Two of these carry a 26.5 kg multicopter, 12 kg of it payload, on its skids, one ahead of the other, so 300 a year. Each must take about 22 J in a touchdown at 1.5 m/s and spring back unbent.

Heights are from the ground, x from the middle plane. The hull's flat belly is at 350 mm and extends to x = ±143. It is backed from inside at x = ±97, and your part should push on it there. Bonded shoes, 24 mm long at x = ±88, hold the part up against the belly; it mustn't be drilled.

At each end it stands upright in a socket at x = ±315. The socket's floor is 15.5 mm up, and it is 20 mm deep. A payload hangs between the two, to 250 mm below a face at 335 mm that itself dips up to 15 mm, so a sink of more than 70 mm is too much. The plate that carries it lies under your part, its top at 337 mm, out to x = ±103. Grass, mud and rain are normal.

This is a spring, so it wants high yield and long bending length. Flat 7075-T6 tube, 18 x 10 x 1.5 mm, is laid with its 10 mm depth in the bending plane. Its section modulus is about 189 mm³, so it yields at 503 x 189 = 95 N m. With 218 mm from the foot to the backed point, that is 436 N a foot, at a sink of some 56 mm.

The line runs flat under the belly to x = 101, turns down 27 degrees at an 80 mm radius, then bows at 325 mm radius to upright. The last 31 mm are straight, more than the socket's depth. All bends lie in one plane, and the tightest stretches the outer face by 5 / 80 = 6%.

The legs outside the belly's support store about 11 J. The span between adds about 13 J if the shoes and the plate 3 mm below let it bow: some 24 J, with little to spare, so a drop test must confirm it. Paint keeps mud and rain off the alloy.

CAD program (build123d, mm):

```python
"""Arch. z = 0 is the centreline of its flat span, 345 mm above the ground."""

import math
from build123d import *

BELLY_Z = 350
SKID_X = 315
ARCH_W = 18
ARCH_T = 10
ARCH_WALL = 1.5
ARCH_CORNER = 3
KNEE_ANGLE, KNEE_R, BOW_R = 27, 80, 325
TEE_D = 15
TEE_FLOOR = 8
SKID_Z, ARCH_Z = TEE_D / 2, BELLY_Z - ARCH_T / 2
KNEE = math.radians(KNEE_ANGLE)
ARCH_FLAT = SKID_X - KNEE_R * math.sin(KNEE) - BOW_R * (1 - math.sin(KNEE))
ARCH_DROP = ARCH_Z - SKID_Z - TEE_FLOOR
ARCH_FOOT = ARCH_DROP - KNEE_R * (1 - math.cos(KNEE)) - BOW_R * math.cos(KNEE)

with BuildPart() as arch:
    with BuildLine(Plane.XZ) as path:
        Line((0, 0), (ARCH_FLAT, 0))
        knee = JernArc((ARCH_FLAT, 0), (1, 0), KNEE_R, -KNEE_ANGLE)
        RadiusArc(knee @ 1, (SKID_X, ARCH_FOOT - ARCH_DROP), BOW_R)
        Line((SKID_X, ARCH_FOOT - ARCH_DROP), (SKID_X, -ARCH_DROP))
    with BuildSketch(Plane.YZ):
        RectangleRounded(ARCH_W, ARCH_T, ARCH_CORNER)
        RectangleRounded(ARCH_W - 2 * ARCH_WALL, ARCH_T - 2 * ARCH_WALL, ARCH_CORNER - ARCH_WALL, mode=Mode.SUBTRACT)
    sweep(path=path.wire())
    mirror(about=Plane.YZ)

result = arch.part
```
